Background: a sliding door of about 105 kg hangs from two trolleys on a track. The track lies behind the door, so something must reach back from the door's top edge to the trolleys.

Requirements:
- Door: folded from 1.9 mm steel, 2150 mm wide; its top flange runs from the front face to 50 mm behind it.
- Trolleys: their centreline is 88 mm behind the door's front face, at 900 mm on either side of the door's middle. Each is 100 mm long and 44 mm wide, with its top level with the door's flange. Two M8 threads, 60 mm apart, take screws from above.
- The door is pushed by hand many times a shift; a guide at the floor keeps it upright.
- The trolleys must come off for service without cutting anything.
- One per door, 30 a year.

Door flange and trolleys are level, so a flat bar laid across both joins them without a bend. It is S235, 127 × 4.8 mm, sawn to 2130 mm. That is 10 mm short of the door at each end, so no corner sticks out.

It starts 4 mm behind the door's front face. That gives 46 mm of overlap for the weld on the flange, and the bar ends 21 mm past the trolleys. Each trolley lifts with about 0.52 kN, 88 mm behind the door's face, in which the weight hangs, or 46 Nm. If only the trolley's 100 mm of length resists, the stress in the bar is about 120 MPa, half the yield of S235.

The bar runs nearly the full width, because the same moment also bends the flange's 1.9 mm fold. With two brackets only 100 mm long, the stress there would be about 760 MPa, and the fold would give way. The long bar spreads the moment: 71 MPa if evenly, and more near the trolleys. It also stiffens the thin top flange between them. Four 9 mm holes take M8 screws from above, so the trolleys come off with a key.

The part in CadQuery (millimetres):

```python
"""Door cap. Its origin is the bar's middle, 67.5 mm behind the door's front face; x points back, toward the trolleys, and z up."""

import cadquery as cq

IN = 25.4
CLEAR = {3: 3.4, 4: 4.5, 5: 5.5, 6: 6.6, 8: 9, 10: 11, 12: 13.5, 14: 15.5, 16: 17.5, 20: 22, 24: 25}  # ISO 273 clearance holes


def flat(w, h):
    """A flat bar, in inches."""
    return w * IN, h * IN


def row(pitch, count):
    """Evenly spaced places about zero."""
    return [pitch * (k - (count - 1) / 2) for k in range(count)]


CUTTER_X = 9890
CUTTER_W = 3600
CUTTER_Y = (-8140, -2230)
PANEL = 50
NEAR_X = CUTTER_X - CUTTER_W / 2
PILLAR_DEPTH = 120
SEAMS = (CUTTER_Y[0] + PILLAR_DEPTH, -7850, -5700, -4520, -3340, -2620, CUTTER_Y[1] - PANEL)  # of the near wall, along y
DOOR_X = NEAR_X - PANEL - 12
DOOR_W = SEAMS[2] - SEAMS[1]
DOOR_CAP = flat(0.1875, 5)
TRACK_X = NEAR_X + 26
TROLLEYS = row(1800, 2)

w, h = DOOR_CAP

result = (
    cq.Workplane("XY")
    .box(h, DOOR_W - 2 * 10, w)
    .faces(">Z")
    .workplane(origin=(0, 0, 0))
    .pushPoints([(TRACK_X - DOOR_X - 4 - h / 2, y + d) for y in TROLLEYS for d in row(60, 2)])
    .hole(CLEAR[8])
)
```
